Three pulley bores on each linear axis stay open at the side and need a closure that keeps dirt and fingers out: 1,500 a year. From the block's side face inward, the bore is 48.0 mm in diameter for 3 mm, then 47.1 mm. A groove 48.0 mm in diameter runs from 5.1 to 6.9 mm deep. Low down, a 9.5 mm hole for a block screw crosses the bore, parallel to the side face, with its axis 9 mm deep and 20 mm below the bore's axis; it cuts through the groove there. Nothing else stands in the first 25 mm. The closure should lie flush with the face, go in by hand, stay in through vibration, and come out again for service without damage to the anodised aluminium. There is no pressure on it. It lives indoors at 15 to 30 °C, with some grease about.

It has to squeeze in, spring out into a groove and survive removal, which calls for a rubbery material. TPE does that, and at 1,500 a year moulding gives the bead and the seal in one shot.

The rim is 48.4 mm, so it is pressed by 0.4 mm in the 48 mm pilot and closes the gap. A 0.8 mm lead-in at its inner edge starts it. Behind it a 46.6 mm skirt passes the 47.1 mm bore freely.

A bead on the skirt, 47.8 mm across and centred 6 mm deep, has to squeeze through the bore and then opens into the groove. Its sloped sides let it out again, from the bore and from the mould. The screw hole leaves over 70% of the groove to hold the bead, and starts 4.25 mm deep, behind the rim's seal. The skirt reaches into that hole, so the plug comes out before the screw is turned.

The plug is a cup, 8 mm long, with a 2 mm face and a skirt of 1.2 to 1.6 mm. The hollow lets the bead flex inward, keeps the walls even and is drafted for the core.

The part in FreeCAD (millimetres):

```python
"""Bore plug."""

import FreeCAD as App
import Part
from FreeCAD import Vector

PILOT_D = 48
PILOT_DEEP = 3
PLUG_PRESS, PLUG_WALL, PLUG_SKIRT, PLUG_L = 0.4, 2, 46.6, 8
BEAD_Z, BEAD_H = 6, 0.6


def half_section(outside, inside):
    """The face that is revolved about z."""
    points = [Vector(x, 0, z) for x, z in [*outside, *inside[::-1]]]
    return Part.Face(Part.makePolygon(points + points[:1]))


PLUG_R = (PILOT_D + PLUG_PRESS) / 2
BEAD = [(PLUG_SKIRT / 2 + BEAD_H * (k == 0), k * 1.5 * BEAD_H - BEAD_Z) for k in (-1, 0, 1)]
PLUG_OUT = [
    (PLUG_SKIRT / 2 - 0.2, -PLUG_L),
    *BEAD,
    (PLUG_SKIRT / 2 + 0.05, -PILOT_DEEP),
    (PLUG_R - 0.4, -PILOT_DEEP),
    (PLUG_R, 0.8 - PILOT_DEEP),
    (PLUG_R, 0),
]
PLUG_IN = [
    (PLUG_SKIRT / 2 - 1.4, -PLUG_L),
    (PLUG_SKIRT / 2 - 1.55, -PLUG_WALL - 0.5),
    (PLUG_SKIRT / 2 - 2.05, -PLUG_WALL),
    (0, -PLUG_WALL),
    (0, 0),
]

plug = half_section(PLUG_OUT, PLUG_IN).revolve(Vector(0, 0, 0), Vector(0, 0, 1), 360)

result = plug
Part.show(result)
```
